Inner half of a toy robot's left thigh, which swings 12° each way from the hip. Places are (back, down) from the hip axis; depths go inward from the seam with the outer half.

- Hip: a 5.0 mm steel pin runs through.
- Pelvis: its side lies 10.7 deep, but round the hip pin a 9 mm boss stands out from it to 10.0 deep.
- Rocker: a 5.6 mm ball at (0, 8.5), centre 8 deep, drives the thigh fore and aft with up to 250 N and moves a little up and down.
- A fixed 6.2 mm knuckle at (9.5, 0) reaches out from the pelvis to 5.6 deep; it carries a link that runs down inside the thigh.
- Knee at (−7, 51): the shin's boss, 7.4 mm at the seam and widening by 0.6° a side, is the pivot. The shin leaves 9.3 of depth; beyond that its cap, 20.4 mm across, turns about the knee.
- A second link hangs on the outer half's 4 mm pin at (−0.7, 58); its tip needs support.
- The outer half's 5 mm screw posts at (−14.4, 38) and (−5.5, 21) end 1.2 deep.
- A motor plug, 5.3 across corners, must pass in from the pelvis.

100,000 a year.

The rocker's ball is the hard point. It runs in a slot 5.7 mm wide and 6.8 mm tall: close fore and aft, so that the stride has little slack, and free up and down. Cheeks 1.6 mm thick flank the slot and run up to the hip's boss, which carries the load on to the pin.

The rest is an ABS shell with 1.7 mm walls, drawn inward from the seam. Near the pelvis its face is flat and 9.8 mm deep, which leaves 0.9 mm beside it and 0.2 mm at the pelvis's boss round the pin.

A window at the back clears the knuckle through the swing, and a 6 mm hole in front of the slot passes the plug. The knee's knuckle is 9 mm deep and its bore follows the boss's taper with 0.1 mm of play. A socket steadies the tip of the link's pin.

Two screws go in from this side, so the outer face needs none. The shallow hollow on the front lies across the pull, so a slide forms it.

The part in FreeCAD (millimetres):

```python
"""Left thigh inner. x = 0 is its seam, and depth runs toward -x. Places are (y, z), y to the back and z up; the hip's axis is at (3, 148)."""

import math
import FreeCAD as App
import Part
from FreeCAD import Vector

WALL = 1.7
DRAFT, BOSS_DRAFT = 1.0, 0.6  # degrees
SHUT_OFF = 3  # degrees, on the edges of openings, where cavity and core shut on each other
PLAY = 0.15  # a side beside a link, across round a post or peg
GROOVE, GROOVE_DEPTH = 0.6, 0.35  # panel lines
FAR = 45  # clear of any shell, measured from its seam
SCREW_HOLE = 2.6
POST_D, SEAT_D, WELL_D = 5, 7.4, 5
SEAT_FLOOR, SPIGOT = 1.6, 1.2  # under the head; how far the post enters its seat
HIP = (3, 148)
KNEE = (-4, 97)
SHIN_LINK_TOP = (2.3, 90)
LINK_T, LINK_PIN = 3.9, 4
PIVOT_PLAY = 0.1  # across, in every eye and pivot of the legs: their core pins are ground to 0.01
SHIN_LINK_X = 3.3
HIP_PIN_D = 5
HIP_BOSS = 9.6
ROCKER_Z = 139.5
ROCKER_BALL = 5.6
BALL_CHEEK, BALL_CHEEK_X = 1.6, 5.6  # walls beside the ball's slot, and where they end
HIP_WIRE_HOLE, HIP_WIRE_D = (-4.7, 139), 6  # passes the motor's plug, which is 5.3 across corners
THIGH_INSIDE = 9.8
THIGH_ROWS = [
    (97, -16.5, 9.5, 14.5, 9, -11, 5.5, 10), (107, -16.5, 11, 15.6, 9, -10, 6.5, 10), (115, -16.5, 12.3, 15.8, 9, -9.5, 8, 10),
    (121, -15.7, 13.3, 15.9, 9, -8.5, 9, 10), (127.5, -14.2, 14.3, 16, 9, -7, 10, 10), (132.5, -13, 15.1, THIGH_INSIDE, 8, -11.3, 13.4, 8),
    (138, -11.7, 16, THIGH_INSIDE, 8, -10, 14.3, 8), (157, -7, 16, THIGH_INSIDE, 8, -5.5, 14.3, 8)]
THIGH_BLENDS = (1, 1.5, 1.5, 1)
THIGH_SIDE = [(-22, 103.5), (-11, 103.5), (-4, 98.5), (5, 104), (20, 106), (20, 146.3), (9.5, 154.5), (-6, 154.5), (-22, 140)]
KNEE_CAP_ROWS = [(91, -15, -6, 5.6, 3.5, -12.5, -9, 4), (96, -19, -6, 7.2, 4.2, -15.5, -9, 5), (100.5, -19.9, -6, 7.2, 4.2, -16.4, -9, 5),
                 (104.5, -20.6, -6, 8.6, 4.5, -17.2, -9, 6), (115.5, -17.6, -6, 4.6, 2.6, -15.4, -9, 3)]
KNEE_TONGUE, KNEE_R, KNEE_LOBE_R = 9, 10, 4.2
KNEE_MOUTH = [(-5, 80), (16, 80), (16, 108.6), (-1, 108.6), (-5, 92)]  # for the links and leads
KNEE_MOUTH_W = 5.6
HIP_WINDOW = [(8.1, 141.5), (20, 141.5), (20, 157), (8.1, 157)]  # round the link's knuckle
THIGH_SCREWS = [(-11.4, 110), (-2.5, 127)]
THIGH_LINES = [125.5, 122.5, 116.6]
THIGH_RIVETS = [(-9.4, 124), (-11, 114.6)]  # sunk in its inner bevel
THIGH_POCKET = [(5, 136), (7, 149), (-7, 149), (-5, 136)]  # (x, z); at the surface it is about 0.9 smaller a side
THIGH_POCKET_DEPTH, THIGH_POCKET_BEVEL = 0.6, 1.7
THIGH_LOUVRES, THIGH_LOUVRE_Z, THIGH_LOUVRE_PITCH, THIGH_LOUVRE_W = 6, 114, 3.7, 6.5
THIGH_FLANK = [(-9.5, 109), (-9, 120), (-3, 117), (1, 109.5), (-4, 110)]
KNEE_DISC = [(10.2, 9.3), (10, 14.3), (7, 17.6), (5.2, 17.6), (4.6, 16.8)]  # (radius, x), ending on its sunk face


def spot(axis, level, u, v):
    """The point (u, v) of a plane across axis: (y, z) across x, (x, z) across y, (x, y) across z."""
    return Vector(*{"x": (level, u, v), "y": (u, level, v), "z": (u, v, level)}[axis])


def slope(degrees):
    return math.tan(math.radians(degrees))


def oblong(u0, u1, v0, v1):
    return [(u0, v0), (u1, v0), (u1, v1), (u0, v1)]


def mitre(a, b, c, by):
    """The corner b of the path a, b, c, moved to its left."""
    normals = [((p[1] - q[1]) / math.dist(p, q), (q[0] - p[0]) / math.dist(p, q)) for p, q in ((a, b), (b, c)) if p != q]
    (u0, v0), (u1, v1) = normals[0], normals[-1]
    k = by / (1 + u0 * u1 + v0 * v1)
    return b[0] + (u0 + u1) * k, b[1] + (v0 + v1) * k


def grown(points, by):
    area = sum(p[0] * q[1] - q[0] * p[1] for p, q in zip(points, points[1:] + points[:1]))
    return [mitre(*corner, -by if area > 0 else by) for corner in zip(points[-1:] + points, points, points[1:] + points[:1])]


def stripe(path, width=GROOVE):
    """The outline of a band along a path."""
    bends = list(zip(path[:1] + path, path, path[1:] + path[-1:]))
    return [mitre(*bend, width / 2) for bend in bends] + [mitre(*bend, -width / 2) for bend in reversed(bends)]


def ruled(axis, *sections):
    """A loft with straight flanks through (level, outline) pairs."""
    wires = [Part.makePolygon([spot(axis, level, *p) for p in points + points[:1]]) for level, points in sections]
    return Part.makeLoft(wires, True, True)


def prism(points, start, end, draft):
    """An outline extruded along x from start to end, narrowing by the draft."""
    return ruled("x", (start, points), (end, grown(points, -abs(end - start) * slope(draft))))


def rod(d, at, start, end, draft=0.0, turn=0):
    """A round of diameter d at start, narrowing by the draft toward end, which lies further out.
    Its seam line is at the bottom, or turned from there about x."""
    base, out, length = Vector(start, *at), Vector(-1, 0, 0), start - end
    if draft:
        shape = Part.makeCone(d / 2, d / 2 - length * slope(draft), length, base, out)
    else:
        shape = Part.makeCylinder(d / 2, length, base, out)
    if turn:
        shape.rotate(base, Vector(1, 0, 0), turn)
    return shape


def trim(points, grow):
    """A shell's outline along its pull, from the seam outward; a room (grow < 0) reaches past the seam."""
    return prism(grown(points, grow), 1 if grow < 0 else 0, -FAR, DRAFT)


def mouth(points, depth):
    """An opening that reaches the seam. The mould shuts on its edges, so they lean; it is true to size at half its depth."""
    return prism(grown(points, (depth / 2 + 1) * slope(SHUT_OFF)), 1, -depth, SHUT_OFF)


def blended(points, reaches):
    """A closed outline through points, each rounded off as far as its reach."""
    ends = [[at + (other - at).normalize() * min(reach, (other - at).Length * 0.45) for other in (before, after)]
            for before, at, after, reach in zip(points[-1:] + points, points, points[1:] + points[:1], reaches)]
    edges = []
    for at, (start, end), (onward, _), reach in zip(points, ends, ends[1:] + ends[:1], reaches):
        if reach:
            curve = Part.BezierCurve()
            curve.setPoles([start, at, end])
            edges.append(curve.toShape())
        edges.append(Part.LineSegment(end, onward).toShape())
    return Part.Wire(edges)


def faceted(rows, grow, blends=(0, 0, 0, 0)):
    """Half of an eight-sided body on one side of x = 0, with a blend on each of its four long edges.
    Rows: level, low, high, width, flat at low, corner at low, corner at high, flat at high."""
    wires, past = [], 4
    for k, (level, low, high, width, low_flat, low_corner, high_corner, high_flat) in enumerate(rows):
        points = [(-past, low - (low_flat + past) * slope(DRAFT)), (low_flat, low), (width, low_corner),
                  (width, high_corner), (high_flat, high), (-past, high + (high_flat + past) * slope(DRAFT))]
        level += grow * ((k == len(rows) - 1) - (k == 0))
        wires.append(blended([spot("z", level, -u, v) for u, v in grown(points, grow)], (0, *blends, 0)))
    return Part.makeLoft(wires, True, True)


def tapered(points, draft):
    """An outline drawn out from the seam, true to size about where it meets a shell."""
    return prism(grown(points, 14 * slope(draft)), 0.5 if draft < 0 else 0, -36, draft)


def screw_seat(at, meet):
    """The boss under a screw's head, with a socket that locates the post."""
    rim = meet + SPIGOT
    boss = rod(SEAT_D, at, rim, -FAR, -BOSS_DRAFT, turn=-90)
    return boss.cut([rod(POST_D + PLAY, at, rim, meet), rod(SCREW_HOLE, at, meet, meet - 2 * SEAT_FLOOR)])


def screw_well(at, meet):
    return rod(WELL_D, at, meet - SEAT_FLOOR, -FAR, -BOSS_DRAFT)


def pivot_bore(at, meet, start):
    """A bore round the shin's screw seat, whose draft it follows."""
    end = meet + SPIGOT
    return rod(SEAT_D + 2 * abs(start - end) * slope(BOSS_DRAFT) + PIVOT_PLAY, at, start, -FAR, -BOSS_DRAFT)


def thigh_body(grow=0.0):
    limb = faceted(THIGH_ROWS, grow, THIGH_BLENDS).common(trim(THIGH_SIDE, grow))
    seam, cheek = 1 if grow < 0 else 0, -(KNEE_TONGUE + grow)
    limb = limb.cut(rod(2 * (KNEE_DISC[0][0] + 0.5 - grow), KNEE, cheek, -FAR, -DRAFT))
    knuckle = [rod(2 * (r + grow), at, seam, cheek, DRAFT, turn=180) for r, at in ((KNEE_R, KNEE), (KNEE_LOBE_R + 1, SHIN_LINK_TOP))]
    cap = faceted(KNEE_CAP_ROWS, grow).common(trim(oblong(-30, 0, KNEE_CAP_ROWS[0][0] + 0.2, 125), grow))
    return limb.fuse(knuckle).fuse(cap)


def thigh_mouths():
    """Openings that reach the seam."""
    return [mouth(KNEE_MOUTH, KNEE_MOUTH_W), mouth(HIP_WINDOW, THIGH_INSIDE + 0.5)]


def thigh_wells():
    bore = rod(HIP_PIN_D + PIVOT_PLAY, HIP, 0, -FAR, -BOSS_DRAFT)
    return [bore, *(screw_well(at, -SPIGOT) for at in THIGH_SCREWS)]


def thigh_front():
    """Leans y = 0 onto the top of the thigh's front."""
    (z0, y0), (z1, y1) = ((row[0], row[1]) for row in THIGH_ROWS[-2:])
    lean = App.Rotation(Vector(1, 0, 0), -math.degrees(math.atan2(y1 - y0, z1 - z0)))
    return App.Placement(Vector(0, y0, z0), lean) * App.Placement(Vector(0, 0, -z0), App.Rotation())


def thigh_pocket():
    """The bevelled hollow in the front of the thigh."""
    hollow = ruled("y", (-1, grown(THIGH_POCKET, 0.3)), (THIGH_POCKET_DEPTH, grown(THIGH_POCKET, -THIGH_POCKET_BEVEL)))
    return hollow.transformed(thigh_front().toMatrix())


def ball_slot():
    """The upright slot for the rocker's ball."""
    r, h = (ROCKER_BALL + PIVOT_PLAY) / 2, (1.2 - PIVOT_PLAY) / 2
    x, y, z = -BALL_CHEEK_X, HIP[0], ROCKER_Z
    a, b = Vector(x, y - r, z - h), Vector(x, y - r, z + h)
    c, d = Vector(x, y + r, z + h), Vector(x, y + r, z - h)
    outline = Part.Wire([
        Part.LineSegment(a, b).toShape(),
        Part.Arc(b, Vector(x, y, z + h + r), c).toShape(),
        Part.LineSegment(c, d).toShape(),
        Part.Arc(d, Vector(x, y, z - h - r), a).toShape(),
    ])
    return Part.Face(outline).extrude(Vector(-FAR, 0, 0))


def make_left_thigh_inner():
    half_slot = (ROCKER_BALL + PIVOT_PLAY) / 2 + BALL_CHEEK
    inside = [rod(HIP_BOSS, HIP, 0, -FAR, -BOSS_DRAFT, turn=180),
              prism(oblong(HIP[0] - 2.5, HIP[0] + 2.5, HIP[1], HIP[1] + 10), 0, -FAR, -BOSS_DRAFT),
              rod(SEAT_D + 0.3 + 3, KNEE, -(KNEE_MOUTH_W + 0.2), -FAR, -DRAFT)]
    inside += [screw_seat(at, -SPIGOT) for at in THIGH_SCREWS]
    inside.append(prism(oblong(HIP[0] - half_slot, HIP[0] + half_slot, ROCKER_Z - 2.2, HIP[1] - 2), -BALL_CHEEK_X, -FAR, -BOSS_DRAFT))

    half = thigh_body()
    half = half.fuse(thigh_body(0.6).common(tapered(THIGH_FLANK, BOSS_DRAFT)))
    raised = thigh_body(0.7)
    for k in range(THIGH_LOUVRES):  # louvres on the back
        z = THIGH_LOUVRE_Z + k * THIGH_LOUVRE_PITCH
        half = half.fuse(raised.common(prism(oblong(8, 22, z, z + 2.2), 0, -THIGH_LOUVRE_W, DRAFT)))

    sunk = thigh_body(-GROOVE_DEPTH)
    half = half.cut([tapered(stripe([(-25, z), (-5, z)]), -BOSS_DRAFT).cut(sunk) for z in THIGH_LINES])
    sunk = thigh_body(-0.5)
    half = half.cut([rod(1.4, at, -5, -FAR, -BOSS_DRAFT).cut(sunk) for at in THIGH_RIVETS])

    half = half.cut(thigh_body(-WALL).cut(inside))
    half = half.cut([thigh_pocket(), *thigh_wells()])
    half = half.cut(thigh_mouths())
    half = half.cut(pivot_bore(KNEE, -SPIGOT, -2))
    half = half.cut([ball_slot(), rod(HIP_WIRE_D, HIP_WIRE_HOLE, -BALL_CHEEK_X, -BALL_CHEEK_X - FAR)])

    # a shoulder beside the shin link's eye, with the socket for the pin's tip; it stands over the seam
    face, floor = SHIN_LINK_X - (LINK_T / 2 + PLAY), WALL - KNEE_TONGUE
    half = half.fuse(rod(LINK_PIN + 2, SHIN_LINK_TOP, face, floor - WALL / 2, -BOSS_DRAFT))
    half = half.cut(rod(LINK_PIN + PIVOT_PLAY / 2, SHIN_LINK_TOP, face, floor, BOSS_DRAFT))
    return half.removeSplitter()


result = make_left_thigh_inner()
Part.show(result)
```
